A dry clutch inside a belt pulley needs a closing plate that backs its springs and turns its pressure plate. The pulley's end face is a ring from 192 to 258 mm across; nine springs of 24 mm diameter push outward on a 70 mm radius, from 0° in 40° steps, with 5.3 kN in all when the clutch is released, and three 10 mm drive pins, which must sit firmly in this part, share 130 N m on the same radius, while the pressure plate's 80 mm hub slides out through the middle. The pins cross a gap of 22 mm to the pressure plate and enter it by 10 mm. We build 300 clutches a year.

A flat disc is enough: the springs need only a face, and the pins only tight holes that are deep enough. I cut it by laser from 12 mm S355, 234 across, and plate it with zinc. Six M8x25 bolts hold it on a 105.5 radius, within the pulley's end ring, and go 13 mm into the pulley.

The springs push 35.5 mm inside the bolts, and so try to dish the disc. The hoop stress at the bore is 6 × 5,300 × 35.5 / (2π × 42 × 12² × ln(117/42)) = 29 MPa, well under the steel's yield.

The centre hole is 84, which leaves the hub 2 mm all round. The pin holes lie at 20, 140 and 260°, midway between springs. They are reamed to 9.98 so that the pins press in. The pins are 45 long and flush with the disc's outer face, so they enter the pressure plate by 11 mm, 1 mm more than asked. Each pin carries 130 / (3 × 0.07) = 620 N, in the middle of those 11 mm and so 27.5 mm from the disc's inner face. That tilts the pin in its hole, whose edge takes 620 × (6 × 27.5 + 4 × 12) / (10 × 12²) = 92 MPa.

That sets the disc's thickness and its steel: under a pulsating load a pressed-in pin is allowed about a quarter of the plate's tensile strength, 117 MPa in S355. In 8 mm S235, with pins 40 long, the edge would take 620 × (6 × 27 + 4 × 8) / (10 × 8²) = 188 MPa, of 90 allowed, and at twice as much the pins can work loose. The pins themselves bend at 620 × 27.5 × 32 / (π × 10³) = 174 MPa, and soft ones are allowed only a fifth of their tensile strength, about 80 MPa. So I take hardened ones, ISO 8734: their steel has over 1,500 MPa, and a fifth of that is 300.

CAD program (build123d, mm):

```python
"""Clutch cover."""

import math
from build123d import *

def toward(centre, reach, angle):
    return centre[0] + reach * math.cos(math.radians(angle)), centre[1] + reach * math.sin(math.radians(angle))


def circle_of(reach, count, first=0, centre=(0, 0)):
    return [toward(centre, reach, first + 360 * k / count) for k in range(count)]


CLEAR = {3: 3.4, 4: 4.5, 5: 5.5, 6: 6.6, 8: 9, 10: 11, 12: 13.5, 14: 15.5, 16: 17.5, 20: 22}
CLUTCH_PINS = circle_of(70, 3, 20)
CLUTCH_BOLTS = circle_of(105.5, 6, 30)
CLUTCH_COVER = 12  # of S355: the drive pins need so deep a seat


def discs(diameter, centres, plane=Plane.XY):
    with BuildSketch(plane) as shape:
        with Locations(*centres):
            Circle(diameter / 2)
    return shape.sketch


def drill(diameter, centres, plane=Plane.XY, depth=None):
    """Holes along the plane's normal in the piece being built: right through, or from the plane to a depth."""
    extrude(discs(diameter, centres, plane if depth else plane.offset(-2000)), amount=depth or 4000, mode=Mode.SUBTRACT)


with BuildPart() as cover:
    extrude(discs(234, [(0, 0)]), amount=CLUTCH_COVER)
    drill(84, [(0, 0)])
    drill(CLEAR[8], CLUTCH_BOLTS)
    drill(9.98, CLUTCH_PINS)

result = cover.part
```
